Between a drone's vibrating frame and its gimbal camera hang four rubber ball dampers, and this part joins them to the gimbal. From the gimbal's pan axis, the dampers sit at the corners of a 36 mm square; each has a groove 7 mm in diameter and 1.52 mm wide. The gimbal's round base, 34 mm across, comes up from below with four M3 threads on an 18 mm circle, one toward the middle of each side of that square. The camera unit weighs 0.19 kg and sees up to 2.3 g outdoors. Yearly need: 100.

The load is only 0.19 x 9.81 x 2.3 = 4.3 N, so the damper groove decides the thickness: 1.52 mm. I use 6061 sheet, cut by laser and anodised, since every feature is a through cut.

The plate is a 50 mm square. Its 7 mm corner radii share their centres with the 7 mm damper holes, so an even 3.5 mm of metal surrounds each hole at the corner. The balls' buttons are pushed through these holes and snap in.

Four 3.4 mm holes take M3 screws from above into the gimbal. The middle has a 10 mm hole, which still leaves 2.3 mm to the screw holes.

The model, in build123d:

```python
"""Camera plate."""

from build123d import *

THIN_SHEET = 1.52
CLEAR = {3: 3.4, 4: 4.5, 5: 5.5}
DAMPER_PITCH = 36
DAMPER_NECK = 7
CAMERA_PLATE_W = 50
GIMBAL_PITCH = 18

with BuildPart() as part:
    with BuildSketch():
        RectangleRounded(CAMERA_PLATE_W, CAMERA_PLATE_W, 7)
        Circle(5, mode=Mode.SUBTRACT)
        with GridLocations(DAMPER_PITCH, DAMPER_PITCH, 2, 2):
            Circle(DAMPER_NECK / 2, mode=Mode.SUBTRACT)
        with PolarLocations(GIMBAL_PITCH / 2, 4):
            Circle(CLEAR[3] / 2, mode=Mode.SUBTRACT)
    extrude(amount=THIN_SHEET)

result = part.part
```
